One of two long beams of a shuttle car, 20 a year. Datum: centre of the beam; y along it, z up.

- Carries 15.2 kN, spread along 5.2 m. Wheel hoods with 103 mm wide saddles hold it at y ±1,925. Free sag between them: 6 mm at most.
- M16 jack screws pass vertically at y 0 and ±1,925.
- Two supply cables, 10 and 12 mm, run inside from y −2,300 to 235, protected from the jack screws by 22 mm sleeves. M20 glands in the rear face, 20 mm to either side of both places.
- M5 fixings:
  - top: 10 mm behind centre, y 175 to 675 every 100; on centre, y −880
  - underside: y 387, 587
  - rear, z −28: y −1,213, −1,124, −1,016, −927, −845, each ±12
  - rear, z +32: y −640 ±45
  - rear, z +27: y 235

A closed tube carries the load and hides the cables. I use S235 box section, 100 × 150 × 5 mm, 5,260 mm long, sawn and drilled. Its 100 mm width leaves 1.5 mm on each side in the saddles.

Between the hoods it sags about 4.7 mm. The bending moment is about 4.75 kN m, and the 22 mm holes at mid-span leave a section modulus of about 81,000 mm³: 59 MPa.

The jack holes at y 0 and −1,925 are 22 mm, for the sleeves that keep the screws off the cables. At +1,925 there are no cables, so a plain 17.5 mm hole is enough, and it vents the tube during welding.

Four M20 × 1.5 threads for the glands lie at mid-height of the rear wall, where bending stress is least. The 22 M5 threads are tapped straight into the 5 mm wall, which gives six turns, enough for brackets, clamps and earth lugs.

The model, in CadQuery:

```python
"""Rear beam."""

import cadquery as cq

BOTH = (-1, 1)
CLEAR = {5: 5.5, 6: 6.6, 8: 9, 10: 11, 12: 13.5, 16: 17.5}
RAIL_Y = 1925
STATION_Y = -1037
LANES = (-176, -87, 21, 110, 192)  # slow down for the near station, for the far one; stop; code for "past the line"; limit
BEAM = (100, 150, 5, 10)
BEAM_L = 5260
BEAM_X = 540
BEAM_TOP = 298
BEAM_Z = BEAM_TOP - BEAM[1] / 2
JACK_SLEEVE, SLEEVE_YS = (18, 22, BEAM[1]), (-RAIL_Y, 0)  # keeps the cables in the rear beam off the jack screws
SENSOR_BOLT_Y = 12
STATION_SENSOR_Z = 195
STAND_FROM = 150
STAND_TO = 700
STAND_BOLTS = [(550, y) for y in range(STAND_FROM + 25, STAND_TO, 100)]
CONTROLLER_Y = 505
CONTROLLER_PLUGS = (-110, -70, 110)
ISOLATOR_Y = 235
DISTRIBUTOR_SCREWS = (-45, 45)
STATION_BOX_Y, STATION_BOX_Z = -640, 255
CLAMP_REACH = 28
BEAM_INLET_Y = -2300
SUPPLY_APART = 20
GLAND_YS = [y + s * SUPPLY_APART for y in (BEAM_INLET_Y, ISOLATOR_Y) for s in BOTH]
TRAVEL_CABLE_Y, BED_CABLE_Y = CONTROLLER_Y + sum(CONTROLLER_PLUGS[:2]) / 2, CONTROLLER_Y + CONTROLLER_PLUGS[2]
GLAND_D = 20
EARTH_Y = -880
EARTH_BEAM_Z = 250


def hollow_section(length, width, height, wall, corner):
    outside = cq.Workplane("XY").box(width, length, height).edges("|Y").fillet(corner)
    inside = cq.Workplane("XY").box(width - 2 * wall, length, height - 2 * wall).edges("|Y").fillet(corner - wall)
    return outside.cut(inside)


BEAM_ABOVE = cq.Workplane("XY", origin=(0, 0, BEAM[1] / 2))
BEAM_UNDER = cq.Workplane("YX", origin=(0, 0, -BEAM[1] / 2))
BEAM_BEHIND = cq.Workplane("YZ", origin=(BEAM[0] / 2, 0, 0))


def rear_beam_threads():
    """M5, for the stand, the earth leads, the cable clamps, the station sensors and their distributor: faces and spots."""
    return [(BEAM_ABOVE, [(x - BEAM_X, y) for x, y in STAND_BOLTS] + [(0, EARTH_Y)]),
            (BEAM_UNDER, [(y - CLAMP_REACH, 0) for y in (TRAVEL_CABLE_Y, BED_CABLE_Y)]),
            (BEAM_BEHIND, [(STATION_Y + lane + s * SENSOR_BOLT_Y, STATION_SENSOR_Z - BEAM_Z) for lane in LANES for s in BOTH]),
            (BEAM_BEHIND, [(STATION_BOX_Y + y, STATION_BOX_Z - BEAM_Z) for y in DISTRIBUTOR_SCREWS] + [(ISOLATOR_Y, EARTH_BEAM_Z - BEAM_Z)])]


def beam(threads, sleeve_ys=(), gland_ys=()):
    p = hollow_section(BEAM_L, *BEAM)
    for y in (-RAIL_Y, 0, RAIL_Y):  # for the jack screws; those without a sleeve also vent the beam
        p = p.copyWorkplane(BEAM_ABOVE).pushPoints([(0, y)]).hole(JACK_SLEEVE[1] if y in sleeve_ys else CLEAR[16])
    if gland_ys:
        p = p.copyWorkplane(BEAM_BEHIND).pushPoints([(y, 0) for y in gland_ys]).hole(GLAND_D, BEAM[2])
    for face, spots in threads:
        p = p.copyWorkplane(face).pushPoints(spots).hole(5, BEAM[2])
    return p


result = beam(rear_beam_threads(), SLEEVE_YS, GLAND_YS)
```
